- Job: closes the top of a small quadcopter's body and ties the camera mount to the tail.
- Datum: craft's centre line, midway between front and rear rotors; y toward the tail.
- Three M2 screws into 3.5 mm standoffs at (±9.25, −47) and (0, 31.5).
- Two upright camera plates, 1.5 mm thick, at x = ±10.25. Each has tabs 4 long and 2 high at y = −30 and −41.4, and supports this plate back to y = −26.5.
- Camera pivot at y = −40.5, 10.9 below the underside. The 12 mm lens reaches 10.6 ahead of it and tilts 53.5° up.
- An antenna, fitted earlier, passes at about (−4, −18): 1.3 mm coax with a 4.7 mm sleeve.
- Load: 60 N downward anywhere. Indoor use, near radio aerials.
- 3,000 a year.

The plate must be stiff, light and transparent to radio, so it is glass-epoxy, drilled and routed from 2 mm sheet, level with the 2 mm tabs. It is 25.5 mm wide at most and tapers to a round lobe at the tail screw.

A notch about 13 mm wide, open at the nose, lets the lens rise: at full tilt its edge stands 11.9 mm above the pivot, higher than the underside. The 14.8 × 11 mm window passes over the antenna sleeve.

Beside that window and the two long slots only 7.1 mm of width remains. With 60 N at the window's rear edge, the moment is 60 × 16.3 × 41.7/58 = 703 N mm, which gives about 150 MPa against roughly 350.

The tab slots are 1.9 × 4.2 mm for play. Their corner reliefs run lengthwise, which keeps about 1 mm of web at the plate's edge. There are also a hexagon, two chevrons, small holes and slots, and a round hole beside which the stress is much the same.

The part in CadQuery (millimetres):

```python
"""Top plate."""

from math import cos, radians, sin
import cadquery as cq

SIDES = (-1, 1)
M2_CLEAR = 2.2
TOP_T = 2
SIDE_T = 1.5
MOTOR_Y = 31.5
NOSE_X, NOSE_Y, LOBE_R = 9.25, -47, 2.6
NOSE_HALF, WAIST_HALF = 12.3, 12.75
CHEEK = [(NOSE_HALF, -43.5), (NOSE_X + LOBE_R, NOSE_Y)]
POSTS = [(-NOSE_X, NOSE_Y), (NOSE_X, NOSE_Y), (0, MOTOR_Y)]
CAMERA_W = 19
SIDE_X = (CAMERA_W + SIDE_T) / 2
TAB_L = 4
TAB_END_PLAY = 0.2
TAB_YS = (-30, -41.4)
RELIEF_R = 0.55
TAB_PLAY = 0.4  # takes the scatter of two sheets and of the camera between them
TAIL_HALF, TAIL_ROOT, SHOULDER_Y, NECK_Y = 10, 4.8, 2.4, -23
NOTCH_HALF, NOTCH_Y = 6.3, -32.4
WINDOW_W, WINDOW_L, WINDOW_Y = 14.8, 11, -15.7
LONG_SLOT_L, LONG_SLOT_W, LONG_SLOT_X, LONG_SLOT_Y = 24.5, 1.8, 10, -9.7
HEXAGON_AF, CHEVRON_Y, CHEVRON_L, CHEVRON_W = 8.4, 7.8, 4.4, 1.1
SMALL_HOLE_D, SMALL_HOLE_PITCH = 1.8, 13
ROUND_HOLE_D, ROUND_HOLE_Y = 7, 16.6
TIE_SLOT_L, TIE_SLOT_W, TIE_PITCH = 3.2, 1.3, (4.8, 12.4)


def tab_slots():
    """The four slots for the side plates' tabs; their corners are relieved lengthwise, which spares the web beside them."""
    w, l = SIDE_T + TAB_PLAY, TAB_L + TAB_END_PLAY
    return (
        cq.Sketch()
        .push([(side * SIDE_X, y) for side in SIDES for y in TAB_YS])
        .rect(w, l + 2 * RELIEF_R)
        .reset()
        .vertices()
        .fillet(RELIEF_R)
    )


def both_sides(half):
    """An outline from the points of its +x half, listed from the tail to the nose."""
    return [(-x, y) for x, y in half] + half[::-1]


def tail_tangent(lean):
    """Where an edge that leans by so many degrees leaves the tail's lobe."""
    return LOBE_R * cos(radians(lean)), MOTOR_Y + LOBE_R * sin(radians(lean))


outline = both_sides([
    tail_tangent(15),
    (TAIL_HALF, TAIL_ROOT),
    (WAIST_HALF, SHOULDER_Y),
    (WAIST_HALF, NECK_Y),
    (NOSE_HALF, NECK_Y - 2),
    *CHEEK,
    (NOSE_X - LOBE_R, NOSE_Y),
    (NOTCH_HALF, NOTCH_Y),
])
plate = (
    cq.Workplane("XY")
    .polyline(outline)
    .close()
    .extrude(TOP_T)
    .edges("|Z")
    .filter(lambda e: NOSE_Y + 1 < e.Center().y < MOTOR_Y - 1)
    .fillet(2)
    .pushPoints(POSTS)
    .circle(LOBE_R)
    .extrude(TOP_T)
)

hexagon = cq.Sketch().regularPolygon(HEXAGON_AF / 2 / cos(radians(30)), 6).vertices().fillet(0.8)
window = cq.Sketch().push([(0, WINDOW_Y)]).rect(WINDOW_W, WINDOW_L).reset().vertices().fillet(1)
openings = cq.Workplane("XY").placeSketch(hexagon, window, tab_slots()).extrude(TOP_T)
plate = (
    plate.cut(openings)
    .pushPoints([(-LONG_SLOT_X, LONG_SLOT_Y), (LONG_SLOT_X, LONG_SLOT_Y)])
    .slot2D(LONG_SLOT_L, LONG_SLOT_W, 90)
    .cutBlind(TOP_T)
)

chevron_x = CHEVRON_L / 2 * cos(radians(30))
chevron_y = CHEVRON_Y - CHEVRON_L / 2 * sin(radians(30))
for side in SIDES:
    plate = (
        plate.pushPoints([(side * chevron_x, chevron_y), (-side * chevron_x, -chevron_y)])
        .slot2D(CHEVRON_L + CHEVRON_W, CHEVRON_W, -side * 30)
        .cutBlind(TOP_T)
    )

result = (
    plate.rarray(SMALL_HOLE_PITCH, SMALL_HOLE_PITCH, 2, 2)
    .circle(SMALL_HOLE_D / 2)
    .cutBlind(TOP_T)
    .pushPoints([(0, ROUND_HOLE_Y)])
    .circle(ROUND_HOLE_D / 2)
    .cutBlind(TOP_T)
    .pushPoints([(x * TIE_PITCH[0] / 2, ROUND_HOLE_Y + y * TIE_PITCH[1] / 2) for x in SIDES for y in SIDES])
    .slot2D(TIE_SLOT_L, TIE_SLOT_W, 90)
    .cutBlind(TOP_T)
    .pushPoints(POSTS)
    .circle(M2_CLEAR / 2)
    .cutBlind(TOP_T)
)
```
